The user's upper arm lies in this half-open cuff, and a slider that carries a robot's elbow runs round it. Datum: the ring's rear face on the limb's axis; x forward, angles from the ring's middle.

- Limb: up to 90 mm across, resting with 40 N.
- Rear plate: front face at x = 5, 50 to 80 mm radius, 94° to each side. 2.9 x 13 tapping screws come through it at 53.5 mm radius, ±22° and ±54°; M4 bolts at 60 mm radius, ±89°.
- A guide piece covers the channel's rear from 57.2 mm radius, up to x = 7.4, and its outside from 74 mm radius. Beyond ±83.5° its rear wall is cut away out to 64.8 mm radius, as room for end stops.
- Slider head with its glide tape: x = 7.55 to 27.85, from 64.85 mm radius outward. A tooth 5 mm thick, from x = 8.05, reaches inward to 57.8 mm radius. It must be stopped at ±75°; its flanks slope at 45°, to meet a round 9 mm post whose middle stands 14° further on; about 100 N.
- The whole ring may be 32 mm wide. 10 a year.

One piece can be cuff, running track and end stop, since all three lie on the ring's inner and front side. I print it in ABS with the front plate on the bed and the inner wall upright.

The inner wall runs from 50 to 57 mm radius: 100 mm inside for a 90 mm arm, and thick enough for the tapping screws' pilot holes. The front plate is 4 mm thick and closes the channel at x = 28.

A ledge fills the space out to 64.7 mm radius and carries the slider's head. It starts at x = 13.7, which leaves a groove 6.3 mm wide behind it for the tooth.

At ±89° a 9 mm post crosses the groove. The M4 bolts run through both posts and clamp the ring's ends, so the stop's 100 N is backed by steel and not left to a printed pin.

CAD program (CadQuery, mm):

```python
"""Upper front arc."""

from math import cos, radians, sin
import cadquery as cq

RING_SWING = 75
SEAT = 0.2
LEAD = 0.6
CLEAR = {2.5: 2.9, 3: 3.4, 4: 4.5, 5: 5.5, 6: 6.6, 8: 9}
PILOT = 2.4
RING_DEPTH, RING_WALL = 30, 7
RING_PLATE, RING_WEB, RING_FRONT = 5, 2.4, 4  # channel for the slider
UPPER_RING = dict(w=32, inside=50, half=94)
STOP_RISE, TOOTH_ANGLE = 10, 14
TOOTH_T = 5
TAPE_T = 0.5
GLIDE = 0.15
WALL_SCREWS, RING_PILOT = (-54, -22, 22, 54), 8.8
STOP_BOSS = 9
SIDES = (-1, 1)
RING_STOPS = [s * (RING_SWING + TOOTH_ANGLE) for s in SIDES]


def end(x):
    """Sketch in y and z; an extrusion runs toward +x."""
    return cq.Workplane("YZ", origin=(x, 0, 0))


def radial(angle):
    """The half plane through the limb's axis at that angle: sketch in x and radius."""
    normal = (0, sin(radians(angle)), -cos(radians(angle)))
    return cq.Workplane(cq.Plane(origin=(0, 0, 0), xDir=(1, 0, 0), normal=normal))


def polar(r, angle):
    return (-r * cos(radians(angle)), -r * sin(radians(angle)))


def ring_radii(ring):
    """Inside, floor of the stop tooth's groove, stop bolts, outside."""
    r = ring["inside"]
    return r, r + RING_WALL, r + STOP_RISE, r + RING_DEPTH


ring = UPPER_RING

(inside, floor, stop, outside), face = ring_radii(ring), ring["w"]
rear = RING_PLATE + RING_WEB
ledge = stop + STOP_BOSS / 2 + SEAT  # ledge that the slider's head runs on
ledge_rear = rear + TOOTH_T + 2 * (TAPE_T + GLIDE)

arc = (
    radial(-ring["half"])
    .polyline([
        (RING_PLATE, inside),
        (face - LEAD, inside),
        (face, inside + LEAD),
        (face, outside - LEAD),
        (face - LEAD, outside),
        (face - RING_FRONT, outside),
        (face - RING_FRONT, ledge),
        (ledge_rear, ledge),
        (ledge_rear, floor),
        (RING_PLATE, floor),
    ])
    .close()
    .revolve(2 * ring["half"], (0, 0, 0), (1, 0, 0))
)

# stop posts, through which the end bolts clamp
stops = [polar(stop, a) for a in RING_STOPS]
posts = end(RING_PLATE).pushPoints(stops).circle(STOP_BOSS / 2).extrude(face - RING_FRONT - RING_PLATE)
arc = arc.union(posts)

screws = [polar((inside + floor) / 2, a) for a in WALL_SCREWS]
arc = arc.cut(end(RING_PLATE).pushPoints(screws).circle(PILOT / 2).extrude(RING_PILOT))
arc = arc.cut(end(RING_PLATE).pushPoints(stops).circle(CLEAR[4] / 2).extrude(face - RING_PLATE))

result = arc
```
